Tokens 12.6 mm across and 12 mm high, three at most and 3 g together, land on this floor of a small drone's cage and must stay there in flight. Heights count from its underside, which rests on a cup rim of 23 mm radius; the drone stands in a well 49 mm across at height 0, whose edge is at +2 mm. Two cage pillars, 3.3 x 4.9 mm at the foot, pass through at 20 mm radius, at 0° and 180°. Two more stand on top at 90° and 270°; each takes a screw from below at 20.2 mm radius, the first through a 2.9 mm spigot on its foot. A circuit board hangs with its top at −6.1 mm, on screws at 15.3 mm radius, at −45° and 125°. Infrared light from above and blue light from below must pass, and a red lamp shows at the centre. Yearly need: 50,000.

The floor must pass light and take falls, which points to clear polycarbonate with a blue tint; that the tint passes infrared must be confirmed on a sample. Injection moulding gives the bosses and openings in one shot.

The plate is 1.2 mm thick and dished by 1.2 mm over a radius of 16.5 mm, so tokens tend to the middle. A lip 0.8 mm high round the edge ends at +2 mm, level with the well. A token slides in over it without meeting a step, but one lying inside meets the lip. The outside is 48 mm across, which fits the well.

Slots of 3.9 x 5.3 mm take the through-going pillars. A 3.1 mm hole takes the spigot with the screw in it, and a 1.5 mm hole the opposite screw, so the floor fits one way round only. Two bosses reach down to the board. A 3.2 mm hole in the centre lets the red lamp show untinted.

The model, in FreeCAD:

```python
"""Floor."""

import FreeCAD as App
import Part
from FreeCAD import Vector
from math import cos, radians, sin, tan

DRAFT = 0.6
WELL_Z = 20
CUP_Z = WELL_Z
CUP_H = 11.4
CUP = [(17.6, 0), (20.2, 3.6), (20.8, 7.6), (22.8, 9), (23, CUP_H)]
FLOOR_Z, FLOOR_R, FLOOR_T, DISH_R, DISH_DEEP, LAMP_HOLE = CUP_Z + CUP_H, 24, 1.2, 16.5, 1.2, 3.2
LIP_R, LIP_H = 22.2, 0.8  # keeps a token in, and ends level with the well's rim
PILLAR_IN = 18
PILLAR_OUT = 22
PILLAR_SLOT = (3.9, 5.3)
SPIGOT_D = 2.9
SPIGOT_PLAY = 0.2
DRIVE_TURN = 45
SCREW_HOLE = 1.5
PILOT_DEEP = 5
BOSS_D = 3.3
CUP_SCREW_R = 20.2
BOARD_Z = CUP_Z + 4.5
BOARD_T = 0.8
FLOOR_PILOT = 1.2
BOARD_SCREWS = [(15.3 * cos(radians(a)), 15.3 * sin(radians(a))) for a in (0, 170)]  # the board fits one way only
BOARD_TOP = BOARD_Z + BOARD_T


def lean(height, draft=DRAFT):
    return abs(height) * tan(radians(draft))


def post(d, root, tip, draft=DRAFT):
    """A boss or core pin along z that narrows from its root to its tip."""
    r, way = d / 2 - lean(tip - root, draft), 1 if tip > root else -1
    return Part.makeCone(d / 2, r, abs(tip - root), Vector(0, 0, root), Vector(0, 0, way))


def pilot(mouth, way, d):
    """A cored hole for a self-tapping screw."""
    r, axis = d / 2 + lean(PILOT_DEEP / 2), Vector(0, 0, way)
    lead_in = Part.makeCone(r + 0.15, r, 0.15, Vector(0, 0, mouth), axis)
    core = Part.makeCone(r, r - lean(PILOT_DEEP), PILOT_DEEP - 0.15, Vector(0, 0, mouth + way * 0.15), axis)
    return lead_in.fuse(core)


def make_floor():
    lip, seat = FLOOR_T + LIP_H, BOARD_TOP - FLOOR_Z

    # a shallow dish, a flat rim and a flared lip
    top, under = [
        Part.Arc(Vector(0, 0, z - DISH_DEEP), Vector(DISH_R / 2, 0, z - 0.75 * DISH_DEEP), Vector(DISH_R, 0, z)).toShape()
        for z in (FLOOR_T, 0)
    ]
    points = [(DISH_R, FLOOR_T), (LIP_R, FLOOR_T), (LIP_R + 0.2, lip), (FLOOR_R - 0.5, lip), (FLOOR_R, lip - 0.4), (FLOOR_R, LIP_H), (CUP[-1][0], 0), (DISH_R, 0)]
    rim = Part.makePolygon([Vector(x, 0, z) for x, z in points])
    middle = Part.makeLine(Vector(0, 0, -DISH_DEEP), Vector(0, 0, FLOOR_T - DISH_DEEP))
    profile = Part.Face(Part.Wire([top] + rim.Edges + [under, middle]))
    body = profile.revolve(Vector(0, 0, 0), Vector(0, 0, 1), 360)
    floor = Part.makeSolid(body.Shells[0])

    # bosses that carry the board
    turn = App.Rotation(Vector(0, 0, 1), -DRIVE_TURN)
    spots = [turn.multVec(Vector(x, y, 0)) for x, y in BOARD_SCREWS]
    floor = floor.fuse([post(BOSS_D + 0.2, 0.2, seat).translated(p) for p in spots])
    holes = [pilot(seat, 1, FLOOR_PILOT).translated(p) for p in spots]

    for d, y in ((LAMP_HOLE, 0), (SPIGOT_D + SPIGOT_PLAY, CUP_SCREW_R), (SCREW_HOLE, -CUP_SCREW_R)):
        holes.append(Part.makeCylinder(d / 2, 2 * lip, Vector(0, y, -lip)))
    width, length = PILLAR_SLOT
    slot = Part.makeBox(width, length, 2 * lip, Vector(-width / 2, -length / 2, -lip))
    slot = slot.makeFillet(0.4, [e for e in slot.Edges if abs(e.CenterOfMass.z) < 0.001])
    for side in (1, -1):
        holes.append(slot.translated(Vector(side * (PILLAR_IN + PILLAR_OUT) / 2, 0, 0)))
    return floor.cut(holes)


result = make_floor()
Part.show(result)
```
